A robot's upper arm is hollow and carries its cables. At each end there is a round opening through which they are laid, and from which they leave in a flexible conduit. This part closes the opening and carries the conduit's gland.

Datum: the arm's machined face and the opening's axis.

- Opening Ø116 mm, in a seat of about Ø140; six M4 threads, 8 deep, on Ø128.
- A rubber gasket, 1 mm thick, lies between.
- The gland's seat is parallel to the face and 24 above the gasket. The gland has a 52 mm square flange with four M4 screws on 42 × 42, and a shank of Ø39.6 that reaches 6 mm in.
- The conduit tugs at the gland whenever the arm moves.
- Abrasive dust outside; weight counts.
- 600 a year, two for each robot.

The gland stands 24 mm above the gasket, so the part becomes a low cone with a flat rim and a flat crown. Turning it from solid would cut most of the bar away. I cast it in sand from A356, rim down over a core, and face only the rim and the crown.

The finished walls are even: 7 mm at the rim, 7 at the roof and a little over 7 in the cone. With the stock for facing, the casting is 10 mm thick at the rim and 9 at the roof, so the foundry must feed these two. The rim is Ø140 and covers the seat. Its six holes are spot faced to leave 5.5 mm under the screw heads.

The flat of the crown is Ø74, wide enough for the corners of the 52 mm flange. A Ø40 hole takes the gland's shank, which ends within the roof. The four M4 threads run through all 7 mm, 1.75 times their diameter, because aluminium threads under a tugging conduit need the length.

The model, in build123d:

```python
"""Arm cap. z = 0 is the underside of its rim, on the gasket: 0.8 mm above the arm's face once the gasket is squeezed. +z points out of the arm."""

import math
from typing import NamedTuple
from build123d import *

STOCK = 3
SPOT = 1.5
PITCH = {3: 0.5, 4: 0.7, 5: 0.8, 6: 1, 8: 1.25, 10: 1.5, 12: 1.75}
TAP_DRILL = {3: 2.5, 4: 3.3, 5: 4.2, 6: 5, 8: 6.8, 10: 8.5, 12: 10.2}
CLEAR = {3: 3.4, 4: 4.5, 5: 5.5, 6: 6.6, 8: 9, 10: 11, 12: 13.5}
COUNTERBORE = {4: 8, 5: 10, 6: 11, 8: 14, 10: 18, 12: 20}
DRILL_POINT = 140
MARK_D, MARK_DEPTH = 4, 5  # of a mastering hole; this part has none
CAP_D = 140
CAP_OPENING = 116
CAP_CIRCLE = 128
CAP_RIM = 7
CAP_HEIGHT = 24
CAP_CROWN = 78
CAP_ROOF = 7
GLAND_PITCH = 42
GLAND_HOLE = 40


def sin(angle):
    return math.sin(math.radians(angle))


def cos(angle):
    return math.cos(math.radians(angle))


def tan(angle):
    return math.tan(math.radians(angle))


def polar(r, angle, centre=(0, 0)):
    return centre[0] + r * cos(angle), centre[1] + r * sin(angle)


def ring(d, count, start=0, centre=(0, 0)):
    return [polar(d / 2, start + 360 * k / count, centre) for k in range(count)]


def corners(size, centre=(0, 0)):
    return [(centre[0] + u * size[0] / 2, centre[1] + v * size[1] / 2) for u, v in ((1, 1), (-1, 1), (-1, -1), (1, -1))]


def spot(side, level, u, v):
    """A point of a face that looks toward side ("+X" to "-Z"); u and v are the other two coordinates."""
    return Vector({"X": (level, u, v), "Y": (u, level, v), "Z": (u, v, level)}[side[1]])


def face_plane(side, level, u=0, v=0):
    return Plane(spot(side, level, u, v), x_dir=spot(side, 0, 1, 0), z_dir=spot(side, int(side[0] + "1"), 0, 0))


def places(holes):
    return [face_plane(holes.side, holes.level, *point).location for point in holes.points]


def revolved(profile):
    """A solid about z through (radius, z) points."""
    with BuildPart() as part:
        with BuildSketch(Plane.XZ):
            Polygon(*profile, align=None)
        revolve(axis=Axis.Z)
    return part.part


def point_length(d):
    return d / 2 / tan(DRILL_POINT / 2)


class Tapped(NamedTuple):
    """Threads of a size and depth; a blind one is drilled three pitches deeper."""

    side: str
    level: float
    points: list
    size: int
    depth: float
    through: bool = False

    @property
    def drilled(self):
        return self.depth + (0 if self.through else 3 * PITCH[self.size])

    def tool(self):
        r, core = self.size / 2, TAP_DRILL[self.size] / 2
        tip = [(0, -self.depth)] if self.through else [(core, -self.depth), (core, -self.drilled), (0, -self.drilled - point_length(2 * core))]
        return revolved([(0, 0), (r, 0), (r, -self.depth), *tip])


class Drilled(NamedTuple):
    """Plain holes from the face that a head bears on, with a counterbore or spot face above it."""

    side: str
    level: float
    points: list
    d: float
    depth: float
    sunk: float = 0
    height: float = 0
    reamed: bool = False

    def tool(self):
        r = self.d / 2
        top = [(0, self.height), (self.sunk / 2, self.height), (self.sunk / 2, 0)] if self.sunk else [(0, 0)]
        return revolved([*top, (r, 0), (r, -self.depth), (0, -self.depth - point_length(self.d))])


class Faced(NamedTuple):
    """A milled face: the stock above it goes, within a rounded rectangle."""

    side: str
    level: float
    points: list
    width: float
    length: float
    corner: float
    height: float = 2 * STOCK
    angle: float = 0

    def tool(self):
        with BuildPart() as part:
            extrude(rounded(self.width, self.length, self.corner, angle=self.angle), self.height)
        return part.part


def disc(side, level, centre, d, height=2 * STOCK):
    return Faced(side, level, [centre], d, d, d / 2, height)


def bolt_holes(side, level, points, size, depth, height=0):
    return Drilled(side, level, points, CLEAR[size], depth, COUNTERBORE[size] if height else 0, height)


class Port(NamedTuple):
    """A tapped cross hole, drilled in a jig along -z of its place."""

    place: Location
    size: int
    depth: float
    drilled: float

    def tool(self):
        r, core = self.size / 2, TAP_DRILL[self.size] / 2
        return revolved([(0, 1), (r, 1), (r, -self.depth), (core, -self.depth), (core, -self.drilled), (0, -self.drilled - core / tan(59))])


class Mark(NamedTuple):
    """A mastering hole, drilled in a jig along -z of its place."""

    place: Location

    def tool(self):
        r = MARK_D / 2
        return revolved([(0, 2), (r, 2), (r, -MARK_DEPTH), (0, -MARK_DEPTH - r / tan(59))])


def machine(*features):
    """Cuts faces, seats and holes into the part that is being built."""
    for feature in features:
        tool = feature.tool()
        with Locations(*([feature.place] if isinstance(feature, (Port, Mark)) else places(feature))):
            add(tool, mode=Mode.SUBTRACT)


def rounded(width, length, corner, centre=(0, 0), angle=0):
    """A rounded rectangle, a slot or a circle."""
    with BuildSketch() as sketch:
        with Locations(centre):
            if 2 * corner >= width:
                Circle(corner)
            elif 2 * corner >= length:
                SlotOverall(width, length, rotation=angle)
            else:
                RectangleRounded(width, length, corner, rotation=angle)
    return sketch.sketch


CAP_POINTS = ring(CAP_CIRCLE, 6, 30)
CAP_HOLES = bolt_holes("+Z", CAP_RIM - SPOT, CAP_POINTS, 4, CAP_RIM, 2)
CAP_CUTS = [disc("-Z", 0, (0, 0), CAP_D + 10), CAP_HOLES, disc("+Z", CAP_HEIGHT, (0, 0), CAP_CROWN + 10),
            disc("+Z", CAP_HEIGHT - CAP_ROOF - 1, (0, 0), GLAND_HOLE, CAP_ROOF + 1), Tapped("+Z", CAP_HEIGHT, corners((GLAND_PITCH,) * 2), 4, CAP_ROOF, True)]


def arm_cap_skin():
    r, opening, crown = CAP_D / 2, CAP_OPENING / 2, CAP_CROWN / 2
    with BuildPart() as part:
        with BuildSketch(Plane.XZ) as section:
            Polygon((0, -STOCK), (r + 0.2, -STOCK), (r, CAP_RIM), (opening - 2, CAP_RIM),
                    (crown, CAP_HEIGHT - 1), (crown - 6, CAP_HEIGHT + 2), (0, CAP_HEIGHT + 2), align=None)
            fillet([v for v in section.vertices() if v.X > 1 and 0 < v.Y < CAP_HEIGHT - 2], 2)
        revolve(axis=Axis.Z)
    return part.part


def arm_cap_room():
    opening, ceiling = CAP_OPENING / 2, CAP_HEIGHT - CAP_ROOF
    with BuildPart() as part:
        with BuildSketch(Plane.XZ) as section:
            Polygon((0, ceiling), (CAP_CROWN / 2 - 4, ceiling), (opening - 8, 2), (opening - 7, -STOCK), (0, -STOCK), align=None)
            fillet([v for v in section.vertices() if v.X > 1 and v.Y > 0], 3)
        revolve(axis=Axis.Z)
    return part.part


with BuildPart() as part:
    add(arm_cap_skin())
    add(arm_cap_room(), mode=Mode.SUBTRACT)
    machine(*CAP_CUTS)

result = part.part
```
